Two of these join a robot's elbow servo to its wrist frame, one on the front of the forearm and one on the back, 54 mm apart. Heights are below the elbow's axis.

The servo offers three M3 threads at 18 mm: one on the centre line and one 18 mm to each side. The wrist frame is 48 mm wide and ends at 125 mm. Its side walls have M3 threads 21 mm from the centre line at 72 and 108 mm, and its end wall has one on the centre line at 121 mm.

The hand carries nothing, but a blocked hand can meet the elbow's full 50.6 N m. With the elbow bent it can also meet the arm yaw servo's 50.6 N m, sideways; that servo's axis runs 34 mm behind the elbow's, and the knuckles are at 225 mm. The elbow bends to 120°. Front and back should be interchangeable. Eight a year, for indoor use.

All the screws on one side lie in a single plane, so a flat plate does the job and needs no bend. It is laser-cut from 3 mm 6061-T6.

The pair works as the two flanges of a beam. Their middles are 57 mm apart, so 50.6 N m puts 50.6/0.057 = 890 N into each. Across the three servo screws the net section is (50 − 3 × 3.4) × 3 = 119 mm², which gives 7.5 MPa. Each screw carries about 300 N, within what a clamped M3 holds by friction.

A sideways jam is harder on the servo screws. With the elbow bent to 120°, the arm yaw servo pushes with 50.6/(0.225 × sin 120° + 0.034) = 221 N at the knuckles. Nearer to straight, the hand is so far from the shoulder that its roll servo, also 50.6 N m, yields at a lesser push. That is 221 × 0.207 = 46 N m at the servo screws, or 23 N m in each plate. The plate sees only about 23 MPa, but each outer screw gets 23/0.036 = 640 N, more than friction surely holds. The plate can then slip by the 0.2 mm of play round its screws, which puts the hand about 2 mm aside, until they bear in their holes. At 640/(3 × 3) = 71 MPa on the plate and 640/5 = 128 MPa of shear in the screw nothing breaks. After such a jam, set the plates straight and tighten the servo screws afresh, with new thread lock.

The outline is 50 × 113 mm with 3 mm corners. It covers the frame by 1 mm on each side, and starts at 12 mm so that the servo screws keep 6 mm to the edge. Eight plain 3.4 mm holes are symmetrical about the centre line, so the same plate fits front and back, left and right.

The model, in CadQuery:

```python
"""Forearm face."""

import cadquery as cq

CLEAR = {3: 3.4, 4: 4.5, 5: 5.5, 6: 6.6}
ROW = 18
FACE_T = 3
FOREARM = 125
FOREARM_W = 48
FOREARM_TOP = 12
WRIST_FLOOR = 8
WRIST_SCREWS = [(y, z) for y in (-21, 21) for z in (-72, -108)] + [(0, WRIST_FLOOR / 2 - FOREARM)]
FOREARM_SCREWS = [(y, -ROW) for y in (-ROW, 0, ROW)] + WRIST_SCREWS

plate = (
    cq.Workplane("YZ")
    .center(0, -(FOREARM + FOREARM_TOP) / 2)
    .rect(FOREARM_W + 2, FOREARM - FOREARM_TOP)
    .extrude(FACE_T)
    .edges("|X")
    .fillet(3)
)
screws = cq.Workplane("YZ").pushPoints(FOREARM_SCREWS).circle(CLEAR[3] / 2).extrude(FACE_T)

result = plate.cut(screws)
```
